Samples and reagents turn on a tray inside a fixed, cooled bowl. Datum: centre of the bowl's underside, z up, y to the rear.

- The tray is 241 across, with its underside at z 15. The deck's underside is at z 113.
- Four pillars with M4 threads stand at (±71, ±71).
- A 42 mm bearing housing passes the centre, sealed by a grommet for a 47 mm hole in 2 mm sheet.
- Two cooling blocks, 40 × 72, press on the underside at (±88, 0). Each has M4 threads 11 mm either side in x and 12 in y, and hangs 7 N on the bowl.
- An M6 drain sits at (−40, −100), an M4 temperature sensor at (40, −100).
- A bar code reader looks in from the rear through a round-ended pane, 14 wide and 76 tall, centred at z 65.
- The inside is held at 4 to 10 °C and is always damp.
- 500 a year.

The cold enters at two spots in the floor and must spread up the wall, so the bowl is aluminium; plastic would leave the wall warm. At 500 a year a spinning mandrel is far cheaper than deep-drawing tools, and 3003 spins well.

The grommet sets the sheet at 2 mm. The inside is 246 across, which leaves the turning tray 2.5 mm all round. The height of 112 ends 1 mm below the deck. An inside corner of R6 suits spinning and wipes clean.

All floor holes are drilled in one jig: 4.5 mm for the pillars, the eight block screws and the sensor, 6.6 for the drain, and 47 in the middle. The reader's slot is cut through the rear wall from z 27 to 103, which leaves 9 mm of closed rim above it. The bowl stays bare, since 3003 resists damp well.

The part in CadQuery (millimetres):

```python
"""Cold bowl."""

import cadquery as cq

CLEAR = {3: 3.4, 4: 4.5, 6: 6.6}


def corners(dx, dy, about=(0, 0)):
    return [(about[0] + i * dx, about[1] + j * dy) for i in (-1, 1) for j in (-1, 1)]


DECK, DECK_T = 285, 4
UNDER_DECK = DECK - DECK_T
CAROUSEL_Z = 94
POT_PILLARS = corners(71, 71)
POT_Z = 74
POT_T = 2
BOWL_R = 123
POT_RIM = UNDER_DECK - 1
HOUSING_D = 42
COOLER_X = 88
BLOCK_SCREWS = corners(11, 12, (-COOLER_X, 0)) + corners(11, 12, (COOLER_X, 0))
DRAIN = (-40, -100)
BOWL_SENSOR = (40, -100)
READER_Z = 139
CODE_PORT = (14, 76)
PORT_M = 6

POT_CORNER = 6
BOWL_HOLE = HOUSING_D + 5
BOWL_H = POT_RIM - CAROUSEL_Z - POT_Z


def spun_pot(radius, height):
    outer = radius + POT_T
    bend = POT_CORNER + POT_T
    return (
        cq.Workplane("XZ")
        .moveTo(BOWL_HOLE / 2, 0)
        .lineTo(outer - bend, 0)
        .tangentArcPoint((outer, bend), relative=False)
        .lineTo(outer, height)
        .lineTo(radius, height)
        .lineTo(radius, POT_T + POT_CORNER)
        .tangentArcPoint((radius - POT_CORNER, POT_T), relative=False)
        .lineTo(BOWL_HOLE / 2, POT_T)
        .close()
        .revolve(360, (0, 0, 0), (0, 1, 0))
    )


def code_port():
    """It shows the reader 80 of a tube's length."""
    return (
        cq.Workplane("XZ", origin=(0, BOWL_R + POT_T, READER_Z - POT_Z))
        .slot2D(CODE_PORT[1], CODE_PORT[0], 90)
        .extrude(2 * POT_T, both=True)
    )


screw_holes = (
    cq.Workplane("XY")
    .pushPoints(POT_PILLARS + BLOCK_SCREWS + [BOWL_SENSOR])
    .circle(CLEAR[4] / 2)
    .extrude(POT_T)
)
drain_hole = cq.Workplane("XY").pushPoints([DRAIN]).circle(CLEAR[PORT_M] / 2).extrude(POT_T)

result = spun_pot(BOWL_R, BOWL_H).cut(screw_holes).cut(drain_hole).cut(code_port())
```
